Leads pass from a servo motor's rear housing into its connector box, and this seal keeps coolant out of the joint to IP67. It lies on a milled flat of 36 × 60, under a foot of 35 × 55 with R4 corners, in a gap that metal stops close to 1.2 mm; measured from the middle of the foot, a 26 × 10 slot lies along the width with its centre 10 to one side, a 10 mm hole lies 16 to the other, and four M4 screws stand 23 × 42 apart. The joint is static, warm and opened only for repair, and 1,500 are needed a year.

The joint lies still and meets oily coolant, so nitrile sheet is enough. It is 1.5 mm thick, which the 1.2 mm gap squeezes by 20 %. The metal stops set that, whatever the screw torque.

The outline follows the whole foot. Around the openings the rubber stays as wide as it can: 4.5 mm from the slot's end to the edge, and 8 mm between slot and hole. One large window would leave only a thin frame that shifts while the foot is lowered. With separate openings the sheet stays flat and the screws locate it.

The screw holes are 4.5 mm, with 3.75 mm of rubber left to the edge. A steel-rule die cuts outline and holes in one stroke, which suits 1,500 a year.

The model, in build123d:

```python
"""Base gasket."""

from build123d import *

CLEARANCE = {3: 3.4, 4: 4.5, 5: 5.5, 6: 6.6, 8: 9.0}
GASKET_T = 1.5
FOOT_L, FOOT_W, FOOT_R = 35, 55, 4
BASE_SCREW = 4
BASE_SCREW_PITCH = (23, 42)
WAY_W, POWER_WAY_Y, POWER_WAY_L, SIGNAL_WAY_Y = 10, 10, 26, -16


def corners_of(pitch):
    return [(i * pitch[0] / 2, j * pitch[1] / 2) for i, j in ((1, 1), (-1, 1), (-1, -1), (1, -1))]


def lead_ways(plane):
    """The slot for the power leads and the hole for the encoder cable, about the middle of the port."""
    with BuildSketch(plane) as ways:
        with Locations((0, POWER_WAY_Y)):
            SlotOverall(POWER_WAY_L, WAY_W, rotation=90)
        with Locations((0, SIGNAL_WAY_Y)):
            Circle(WAY_W / 2)
    return ways.sketch


ways = lead_ways(Plane.XY)
with BuildPart() as gasket:
    with BuildSketch():
        RectangleRounded(FOOT_L, FOOT_W, FOOT_R)
        add(ways, mode=Mode.SUBTRACT)
        with Locations(*corners_of(BASE_SCREW_PITCH)):
            Circle(CLEARANCE[BASE_SCREW] / 2, mode=Mode.SUBTRACT)
    extrude(amount=GASKET_T)

result = gasket.part
```
